Please design the housing of a guitar pedal with a foot-worked key on top. Datum: middle of the open underside, x rearward, z up; top face at z 35.

- Floor plate: 122 x 66 mm, R5 corners, M3 screws at (±56, ±28).
- Top: 12 mm switch bush at (-45.5, 0), clamped by nuts, 700 N down; 4.8 mm toggle neck at (-46.5, -20.5); 6.35 mm shaft at (-46.5, 20.5); M3 screws from inside at x 1.5 and 35.5, y ±16.
- Board: upper face z 21.9, M3 screws at (-53, ±12), (-36.5, ±24).
- Jacks, z 12.2: 9.5 mm ferrules, 14 mm noses, 15.5 mm washers. Rear wall y ±14, noses ending at x 58.7; -y wall x 17, ending at y -30.7.
- Power: 8 mm bush, rear wall, y 0, z 25.
- Buttons: 5 x 3.8 mm, sliding 2 mm along x; -y wall, x -20.5 and -2, z 17.

Under 200 g; 2,000 a year.

Eight tapped posts and closed corners at 2,000 a year point to a die casting. In aluminium A380 it weighs about 150 g; zinc would be well over 300 g. It is powder coated, with the threads masked.

The walls have 1 degree of draft outside and 1.7 inside, so they grow from 2.2 mm at the rim to 2.6 mm under the top. The top is 3 mm, because it carries the 700 N. The corner bosses merge into the walls, and so do the two front board pillars, which stand close to the front wall.

A jack can't be clamped square on a drafted wall. Each one gets a milled flat inside and a 16 mm spot face outside, which leaves 1.7 mm. The power bush gets a 12 mm spot face.

The toggle and shaft holes are 6 and 7.5 mm, so neither control rubs. The button slots are 9.5 x 4.5 mm: 5 mm of button, 2 mm of travel and some play. All M3 threads are blind, 7.5 mm deep.

The model, in FreeCAD:

```python
"""Box. The solid stands on z = 0, its open underside; the constants ending in _Z count from 4 mm lower, the underside of the floor plate."""

import FreeCAD as App
import Part
from FreeCAD import Vector
from math import cos, radians, sin, tan

PITCH = {3: 0.5, 4: 0.7, 8: 0.75, 12: 0.75}  # M8 and M12 are fine threads
CLEAR = {3: 3.4, 4: 4.5}
BOX_L, BOX_W, TOP_Z, SEAM_Z, CORNER_R, EDGE_R = 122, 66, 39, 4, 5, 1.5
BOX_H, DRAFT = TOP_Z - SEAM_Z, 1
WALL, LID_T, INNER_DRAFT, INNER_R = 2.2, 3, 1.7, 1
CORNER_X, CORNER_Y, BOSS_R, BOSS_BLEND = 56, 28, 3.2, 2.5  # screw bosses
CORNERS = [(i * CORNER_X, j * CORNER_Y) for i in (-1, 1) for j in (-1, 1)]
LOW_DRAFT = 3
FRONT_PILLARS, EARTH_PILLARS = ([(x, -y), (x, y)] for x, y in ((-53, 12), (-36.5, 24)))
PILLARS, PILLAR_D = FRONT_PILLARS + EARTH_PILLARS, 6
THREAD_DEPTH, DRILL_DEPTH = 7.5, 9  # blind M3 holes
KNOB_X, CONTROL_X, CONTROL_Y = -45.5, -46.5, 20.5
SWITCH_HOLE, TOGGLE_HOLE, POT_HOLE = 12.2, 6, 7.5
SLOT_XS, SLOT_Z, SLOT_L, SLOT_W = (-20.5, -2), 21, 9.5, 4.5
JACK_X, JACK_Z, JACK_HOLE, AUDIO_Y = 17, 16.2, 10.5, 14
NOSE_D = 14
FLAT_W, FLAT_R, SPOT_D, JACK_WALL = NOSE_D + 1, 3, 16, 1.7  # parallel seats for each jack on the drafted wall
POWER_Z = 29
POWER_HOLE = 8.3
POWER_SPOT = 12
POWER_WALL = 2.2
POWER_NUT_AF = 10
BOARD_Z = 24.3
BOARD_T = 1.6
BOARD_TOP = BOARD_Z + BOARD_T
BASE_X = 18.5
BASE_SCREWS = [(i * 17, j * 16) for i in (-1, 1) for j in (-1, 1)]

X, Y, Z = App.Vector(1, 0, 0), App.Vector(0, 1, 0), App.Vector(0, 0, 1)


def inside(half, z):
    """Distance of the drafted wall's inner face from the middle of the box at height z."""
    return half - WALL - (z - SEAM_Z) * tan(radians(INNER_DRAFT))


SIDE_SEAT, REAR_SEAT = (inside(size / 2, JACK_Z - FLAT_W / 2) for size in (BOX_W, BOX_L))
POWER_X = inside(BOX_L / 2, POWER_Z + POWER_NUT_AF / 2) + POWER_WALL


def blind_thread(body, points, z, size, thread=THREAD_DEPTH, drill=DRILL_DEPTH):
    for d, depth in ((size, thread), (size - PITCH[size], drill)):
        body = body.cut([Part.makeCylinder(d / 2, depth, Vector(x, y, z)) for x, y in points])
    return body


def spot_hole(body, places, outwards, spot, hole, depth):
    """A flat seat cut outwards from each place and a hole cut inwards."""
    body = body.cut([Part.makeCylinder(spot / 2, WALL, p, outwards) for p in places])
    return body.cut([Part.makeCylinder(hole / 2, depth, p, outwards * -1) for p in places])


def slot_outline(centre, along, across, length, width):
    """A slot with round ends; along and across are unit vectors."""
    end, tip, side = along * ((length - width) / 2), along * (length / 2), across * (width / 2)
    a, b = centre + end - side, centre + end + side
    c, d = centre - end + side, centre - end - side
    return Part.Wire([
        Part.Arc(a, centre + tip, b).toShape(),
        Part.LineSegment(b, c).toShape(),
        Part.Arc(c, centre - tip, d).toShape(),
        Part.LineSegment(d, a).toShape(),
    ])


def corner_outline(arcs, z):
    """A closed outline at height z with the arcs of one corner mirrored to all four."""
    corner = [
        (x + r * cos(radians(a)), y + r * sin(radians(a)))
        for x, y, r, angles in arcs
        for a in angles
    ]
    points = (
        corner
        + [(-x, y) for x, y in reversed(corner)]
        + [(-x, -y) for x, y in corner]
        + [(x, -y) for x, y in reversed(corner)]
    )
    points = [Vector(x, y, z) for x, y in points]
    edges = []
    for i in range(0, len(points), 3):
        edges.append(Part.Arc(points[i], points[i + 1], points[i + 2]).toShape())
        edges.append(Part.LineSegment(points[i + 2], points[(i + 3) % len(points)]).toShape())
    return Part.Wire(edges)


def room_outline(z):
    """The inside of the box at height z above the seam, round the four corner bosses."""
    inset = z * tan(radians(INNER_DRAFT))
    boss, blend = BOSS_R + inset, BOSS_BLEND - inset
    reach = BOSS_R + BOSS_BLEND
    arcs = (
        (BOX_L / 2 - WALL - BOSS_BLEND, CORNER_Y - reach, blend, (0, 45, 90)),
        (CORNER_X, CORNER_Y, boss, (270, 225, 180)),
        (CORNER_X - reach, BOX_W / 2 - WALL - BOSS_BLEND, blend, (0, 45, 90)),
    )
    return corner_outline(arcs, z)


def envelope_outline(z):
    """The outside of the box at height z above the seam."""
    r = CORNER_R - z * tan(radians(DRAFT))
    return corner_outline([(BOX_L / 2 - CORNER_R, BOX_W / 2 - CORNER_R, r, (0, 45, 90))], z)


def box_envelope():
    body = Part.makeLoft([envelope_outline(0), envelope_outline(BOX_H)], True, True)
    return body.makeFillet(EDGE_R, [e for e in body.Edges if e.CenterOfMass.z > BOX_H - 0.01])


def box_casting():
    ceiling = BOX_H - LID_T
    pillar_z = BOARD_TOP - SEAM_Z
    room = Part.makeLoft([room_outline(0), room_outline(ceiling)], True, True)
    earth = [
        Part.makeCone(
            PILLAR_D / 2,
            PILLAR_D / 2 + ceiling * tan(radians(LOW_DRAFT)),
            ceiling,
            Vector(x, y, pillar_z),
        )
        for x, y in EARTH_PILLARS
    ]
    # these grow out of the front wall
    front = []
    growth = 2 * BOX_H * tan(radians(LOW_DRAFT))
    for x, y in FRONT_PILLARS:
        foot = Vector(x - PILLAR_D / 2, y, pillar_z)
        low = slot_outline(foot, X, Y, 2 * PILLAR_D, PILLAR_D)
        high = slot_outline(foot + Z * BOX_H, X, Y, 2 * PILLAR_D + growth, PILLAR_D + growth)
        front.append(Part.makeLoft([low, high], True, True))
    room = room.cut(earth).cut(front)

    def rounded(edge):
        """The edges of the ceiling and the roots of the front pillars."""
        c = edge.CenterOfMass
        root = c.z > pillar_z - 0.01 and c.x < -inside(BOX_L / 2, TOP_Z)
        return c.z > ceiling - 0.01 or root

    room = room.makeFillet(INNER_R, [e for e in room.Edges if rounded(e)])
    return box_envelope().cut(room)


box = box_casting()

# controls and base screws in the top
holes = [
    (KNOB_X, 0, SWITCH_HOLE),
    (CONTROL_X, -CONTROL_Y, TOGGLE_HOLE),
    (CONTROL_X, CONTROL_Y, POT_HOLE),
] + [(BASE_X + x, y, CLEAR[3]) for x, y in BASE_SCREWS]
box = box.cut([Part.makeCylinder(d / 2, LID_T, Vector(x, y, BOX_H - LID_T)) for x, y, d in holes])

# slots in the side
for x in SLOT_XS:
    outline = slot_outline(Vector(x, -BOX_W / 2, SLOT_Z - SEAM_Z), X, Z, SLOT_L, SLOT_W)
    box = box.cut(Part.Face(outline).extrude(Y * (2 * WALL)))

# power socket
power = Vector(POWER_X, 0, POWER_Z - SEAM_Z)
box = spot_hole(box, [power], X, POWER_SPOT, POWER_HOLE, 2 * WALL)

# flat seats inside the wall for the jacks
flat_z = JACK_Z + FLAT_W / 2 - SEAM_Z
for x, y, along, across in (
    (REAR_SEAT - FLAT_R, -AUDIO_Y, Y, X),
    (REAR_SEAT - FLAT_R, AUDIO_Y, Y, X),
    (JACK_X, FLAT_R - SIDE_SEAT, X, Y),
):
    outline = slot_outline(Vector(x, y, flat_z), along, across, FLAT_W + 2 * FLAT_R, 2 * FLAT_R)
    box = box.cut(Part.Face(outline).extrude(Z * -JACK_Z))

# jack holes
rear = [Vector(REAR_SEAT + JACK_WALL, y, JACK_Z - SEAM_Z) for y in (-AUDIO_Y, AUDIO_Y)]
side = Vector(JACK_X, -SIDE_SEAT - JACK_WALL, JACK_Z - SEAM_Z)
box = spot_hole(box, rear, X, SPOT_D, JACK_HOLE, WALL)
box = spot_hole(box, [side], Y * -1, SPOT_D, JACK_HOLE, WALL)

box = blind_thread(box, CORNERS, 0, 3)
box = blind_thread(box, PILLARS, BOARD_TOP - SEAM_Z, 3)

result = box.removeSplitter()
Part.show(result)
```
